A 27 kg battery rides in a tracked robot that climbs 30° slopes and drops off kerbs. Two of these parts hold it down and keep it from sliding fore and aft; side stops do the rest.

- Battery: 290 mm long, 280 wide, with 6 mm rounded upper edges. It lies on a foam pad that must be pressed from 10 to 7 mm, which brings the battery's top to 195 mm above the datum.
- Datum: the top of two steel floor bars, with M6 threads 164 mm ahead of and behind the battery's middle, 60 mm either side of the centreline.
- On top of the battery, a socket reaches 27 mm from the centreline and a sunk handle begins at 83 mm.
- Allow 3 g upward.
- It must come off with one common tool.
- 200 a year.

I fold a hoop from 3 mm S235, 40 mm wide, laser-cut and zinc plated. It runs over the battery at 60 mm from the centreline, so it covers 40 to 80 mm and leaves both socket and handle free.

The inside height is 195 mm, which presses the pad to 7 mm once the feet touch the bars; nobody has to judge the tightness. The legs stand 1 mm off the battery at each end and stop it from sliding.

On the slope each strap holds 27 × 9.81 × 0.5 / 2 = 66 N. At half height on one leg alone that is 6.4 N m, or 107 MPa in the leg's section of 60 mm³ and 128 MPa across the foot's hole, which leaves 50 mm³. At 3 g upward each leg pulls with 200 N, 16.5 mm from its screw, which gives 66 MPa across that hole. Both are well below yield. Each foot has one 6.6 mm hole. The feet are folded first, while the press still reaches them.

The part in build123d (millimetres):

```python
"""Battery strap. z = 0 on the floor bars."""

from build123d import *

CLEAR = {3: 3.4, 4: 4.5, 5: 5.5, 6: 6.6, 8: 9, 10: 11, 12: 13.5, 16: 17.5}
FLOOR_BAR = (30, 12)
BATTERY, BATTERY_X = (290, 280, 200), 245
PAD = 7
STRAP, STRAP_WIDTH, STRAP_FOOT = 3, 40, 19
BATTERY_BARS = tuple(BATTERY_X + k * (BATTERY[0] / 2 + STRAP_FOOT) for k in (-1, 1))


def on_top(points, z):
    return [Location((*p, z)) for p in points]


def cut(tool, places):
    with Locations(*places):
        add(tool, mode=Mode.SUBTRACT)


def hole(places, d, depth):
    """Holes that run along -z of each place."""
    cut(Solid.make_cylinder(d / 2, depth, Plane((0, 0, -depth))), places)


def folded(points, thickness, radius, plane):
    """Section of a strip with square bends of that inner radius, whose middle runs through the points."""
    points = [Vector(*p) for p in points]
    ways = [(b - a).normalized() for a, b in zip(points, points[1:])]
    middle, sides = radius + thickness / 2, []
    for side in (thickness / 2, -thickness / 2):
        shifts = [Vector(-w.Y, w.X) * side for w in ways]
        edges, last = [], points[0] + shifts[0]
        for k, corner in enumerate(points[1:-1]):
            begin, end, centre = corner - ways[k] * middle + shifts[k], corner + ways[k + 1] * middle + shifts[k + 1], corner + (ways[k + 1] - ways[k]) * middle
            edges += [Edge.make_line(last, begin), Edge.make_three_point_arc(begin, centre + (corner - centre).normalized() * (begin - centre).length, end)]
            last = end
        sides.append([*edges, Edge.make_line(last, points[-1] + shifts[-1])])
    ends = [Edge.make_line(sides[0][k] @ t, sides[1][k] @ t) for k, t in ((0, 0), (-1, 1))]
    return plane * Face(Wire([*sides[0], *sides[1], *ends]))


def strap_section():
    leg, foot, top = BATTERY[0] / 2 + 1 + STRAP / 2, BATTERY[0] / 2 + STRAP_FOOT + 10, PAD + BATTERY[2] - FLOOR_BAR[1] + STRAP / 2
    return [(-foot, STRAP / 2), (-leg, STRAP / 2), (-leg, top), (leg, top), (leg, STRAP / 2), (foot, STRAP / 2)]


with BuildPart() as strap:
    extrude(folded(strap_section(), STRAP, STRAP, Plane.XZ), amount=STRAP_WIDTH / 2, both=True)
    hole(on_top([(x - BATTERY_X, 0) for x in BATTERY_BARS], STRAP), CLEAR[6], STRAP)

result = strap.part
```
